Between the filler neck of a sprayer's tank and its screw cap goes a seal that keeps liquid in when the tank is carried and splashes.

- Neck lip: 32 mm bore, flat out to 37 mm diameter, then rounded off.
- Cap: a flat face from 31 to 44.5 mm diameter, parallel to the lip and 1.6 mm from it when the cap is tight. The cap's bore at that face is 45.5 mm, and its thread narrows to about 44 mm below it.
- The seal stays in the cap when the cap is taken off.
- The middle stays open, because the cap has an air hole there.
- It meets water-based disinfectants and insecticides at 5 to 40 °C, with no pressure beyond splashing.
- The cap is opened several times a day.
- 10,000 a year are needed.

A flat ring does this job, cut from NBR sheet on a steel-rule die. No mould is needed, and NBR suits water and the oily solvents in many insecticides. Disinfectants with chlorine, peroxide or peracetic acid harden and crack it in time. With those the ring is a wear part: the user's manual must say to check it regularly, and to replace it once it is hard or cracked.

The sheet is 2 mm thick. In the 1.6 mm gap it is squeezed by 0.4 mm, or 20%, enough to seal on a moulded lip without a hard turn of the cap.

The outside is 45.8 mm, 0.3 mm more than the cap's bore. The ring bends past the cap's thread and then stays behind it by its own grip, with no glue. The 32 mm bore matches the neck's, so the whole flat of the lip is covered and nothing hangs into the filling opening or over the air hole.

The web is 6.9 mm wide, more than three times the thickness, and cuts cleanly.

The model, in CadQuery:

```python
"""Filler gasket."""

import cadquery as cq

FILLER_BORE = 32
FILLER_GASKET = (45.8, FILLER_BORE, 2)


def make_ring(outside, bore, thickness):
    return cq.Workplane("XY").circle(outside / 2).circle(bore / 2).extrude(thickness)


result = make_ring(*FILLER_GASKET)
```
